In a robot's wrist a hardened 7.97 mm journal swings ±30 deg in an ear, with up to 250 N on it. Two links, side by side, drive the wrist from a motor 65 mm away. Each link has 0.03 mm of play on each of its two pins, more after wear. The bearing in the ear has to take that up, by moving the journal at least 0.2 mm to or from the motor, adjusted from outside with the arm assembled.

The ear has a round seat, 14 mm across and 2.8 mm deep. Its centre lies 0.3 mm to one side of the journal's nominal place, across the links. Behind it an 11 mm hole opens to the outside. An M2 set screw in the ear's tip can press on the rim, with its axis 0.7 mm from the seat's floor. We build 400 arms a year.

Turning is the simplest adjustment that fits a seat this shallow, so the bush is a plain disc with its bore off centre. With the bore 0.3 mm aside, it sits on the nominal axis in the middle of the travel. A quarter turn either way then moves the journal 0.3 mm along the links, and as much sideways. Of that, 0.28 mm can be used with the set screw. This is more than four times a new link's 0.06 mm of play, which leaves the rest for wear.

It is turned from phosphor bronze, which runs well in grease against a hardened journal. The outside is 13.96 mm, so it turns by hand until the set screw locks it. It is 2.7 mm thick. The 8 mm bore is reamed in a jig, and the thinner side keeps 2.7 mm of wall.

In the outer face is a slot, 3 mm wide and 0.8 mm deep, for a forked key through the ear's hole. In the middle of the travel it lies across the links, clear of the set screw. Near a full quarter turn its end comes under the screw, which then bears on only a sliver of the rim, so the bush is locked no further than 70 deg from the middle. The bush is wider than that hole, so it can't come out.

The part in CadQuery (millimetres):

```python
"""Eccentric bush."""

import cadquery as cq

SLIP = 0.04  # clearance of a pilot or a bonded seat, on the diameter
LEAD = 0.3
EAR_BUSH = dict(bore=8, width=2.7)  # greased bronze
ECCENTRIC = dict(outside=14, throw=0.3, slot=3, slot_depth=0.8)

bush = (
    cq.Workplane("XY")
    .circle((ECCENTRIC["outside"] - SLIP) / 2)
    .extrude(-EAR_BUSH["width"])
    .faces("|Z")
    .edges()
    .chamfer(0.15)
)

# For a forked key, in the face that looks out of the ear.
eccentric_slot = cq.Workplane("XY").box(
    2 * ECCENTRIC["outside"], ECCENTRIC["slot"], 2 * ECCENTRIC["slot_depth"]
)
bush = bush.cut(eccentric_slot)

bush = (
    bush.faces("<Z")
    .workplane(origin=(-ECCENTRIC["throw"], 0, 0))
    .hole(EAR_BUSH["bore"])
    .faces("<Z")
    .edges(cq.selectors.RadiusNthSelector(0))
    .chamfer(LEAD / 2)
)

result = bush
```
